- Joins an electric motor to the valve manifold of a hydraulic power unit and keeps their shafts in line.
- Datum: the motor's flange face, on the shaft axis.
- Motor: IEC 90 B14, flange 140, male spigot 95 x 3, four M8 threads 14 deep on a 115 circle at 45°.
- Manifold: its face lies 26 mm from the datum. A male register 55.96 in diameter stands 5 mm out of it, toward the motor. Four M6 threads, 13 deep, at (±62, ±58).
- A coupling 36 in diameter turns on the axis between the two.
- Load: the motor weighs 13.3 kg and overhangs level, with its centre about 120 mm behind its face. Torque 10.2 N m.
- Indoor workshop, some dust.
- 2,000 a year.

The overhang gives 13.3 x 9.81 x 0.146 = 19 N m at the manifold, which is little for four M6 spread over 116 mm. Alignment and cost decide the shape, not strength. At 2,000 a year a gravity die pays, in A356.

A 9 mm plate, 140 x 134, carries the M6 holes outside the motor's flange. A round bell of 132 reaches back to the motor. The M8 heads must go in from the manifold side, so they sit in 14 mm counterbores, 16 deep, leaving 10 mm under each head.

Between the counterbores the die cores out pockets, leaving spokes 22 wide, so the walls stay even and light. The pockets have 3° of draft. The 95 recess is 3.5 deep for a 3 mm spigot, so the flange seats first. Recess and 56 bore are machined in one set-up, which keeps both shafts on one axis.

The model, in build123d:

```python
"""Motor adapter.

The datum, the motor's flange face, lies at z = -64; z runs toward the manifold, whose face lies at z = -38.
"""

from build123d import *

CLEAR_M6 = 6.6
CLEAR_M8 = 9
STOCK, DRAFT, POCKET_DRAFT, POCKET_R = 1.5, 2, 3, 2.5  # castings
BLOCK_T = 38
EAR_X = 62
EAR_Y = 58
EAR_W = 16
EAR_H = 18
REGISTER_D = 56
B14_SPIGOT = 95
B14_SPIGOT_H = 3
B14_CIRCLE = 115
MOTOR_Z = -64
BELL_D, BELL_BOSS_R, PLATE_T = 132, 11.5, 9
ADAPTER_FLOOR, ADAPTER_BORE_D, RECESS_H = 10, 14, B14_SPIGOT_H + 0.5
ADAPTER_POCKET = (70, 118, 22)  # inner and outer diameter, spoke width
CUT = Mode.SUBTRACT


def corners(x, y):
    return [(i * x, j * y) for i in (-1, 1) for j in (-1, 1)]


def turned(*profile):
    """The solid that a closed list of (diameter, z) gives about the z axis."""
    with BuildPart() as solid:
        with BuildSketch(Plane.XZ):
            with BuildLine():
                Polyline(*[(d / 2, z) for d, z in profile], close=True)
            make_face()
        revolve(axis=Axis.Z)
    return solid.part


def pocket(sketch, depth):
    """What the die cores out under a sketch, with draft and a rounded floor."""
    with BuildPart() as core:
        extrude(sketch.sketch, depth, taper=POCKET_DRAFT)
        fillet(core.edges().group_by(Axis.Z)[-1 if depth > 0 else 0], POCKET_R)
    return core.part


def adapter_casting():
    """As it leaves the die, parted behind the plate."""
    parting, front = Plane.XY.offset(-BLOCK_T - PLATE_T), Plane.XY.offset(-BLOCK_T + STOCK)
    bell = -BLOCK_T - PLATE_T - MOTOR_Z + STOCK
    inner, outer, spoke = ADAPTER_POCKET
    with BuildPart() as casting:
        with BuildSketch(parting):
            RectangleRounded(2 * EAR_X + EAR_W, 2 * EAR_Y + EAR_H, 6)
        extrude(amount=PLATE_T + STOCK, taper=DRAFT)
        with BuildSketch(parting):
            Circle(BELL_D / 2)
        extrude(amount=-bell, taper=DRAFT)
        with BuildSketch(parting):
            with PolarLocations(B14_CIRCLE / 2, 4, 45):
                Circle(BELL_BOSS_R)
        extrude(amount=-bell, taper=DRAFT)
        with BuildSketch(front, mode=Mode.PRIVATE) as pockets:
            Circle(outer / 2)
            Circle(inner / 2, mode=CUT)
            for angle in (45, -45):
                Rectangle(2 * outer, spoke, rotation=angle, mode=CUT)
            fillet(pockets.vertices(), 4)
        add(pocket(pockets, MOTOR_Z + ADAPTER_FLOOR + BLOCK_T - STOCK), mode=CUT)
        with BuildSketch(front):
            Circle(REGISTER_D / 2 - STOCK)
        extrude(amount=MOTOR_Z + BLOCK_T - 2 * STOCK, taper=DRAFT, mode=CUT)
    return casting.part


with BuildPart() as adapter:
    add(adapter_casting())
    # IEC 90 B14 recess, and the bore for the manifold's register
    add(turned((220, MOTOR_Z), (B14_SPIGOT + 1, MOTOR_Z), (B14_SPIGOT, MOTOR_Z + 0.5), (B14_SPIGOT, MOTOR_Z + RECESS_H),
               (REGISTER_D, MOTOR_Z + RECESS_H), (REGISTER_D, -BLOCK_T), (220, -BLOCK_T)), mode=Mode.INTERSECT)
    with Locations((0, 0, -BLOCK_T)):
        with PolarLocations(B14_CIRCLE / 2, 4, 45):
            CounterBoreHole(CLEAR_M8 / 2, ADAPTER_BORE_D / 2, -BLOCK_T - MOTOR_Z - ADAPTER_FLOOR)
        with Locations(*corners(EAR_X, EAR_Y)):
            Hole(CLEAR_M6 / 2)

result = adapter.part
```
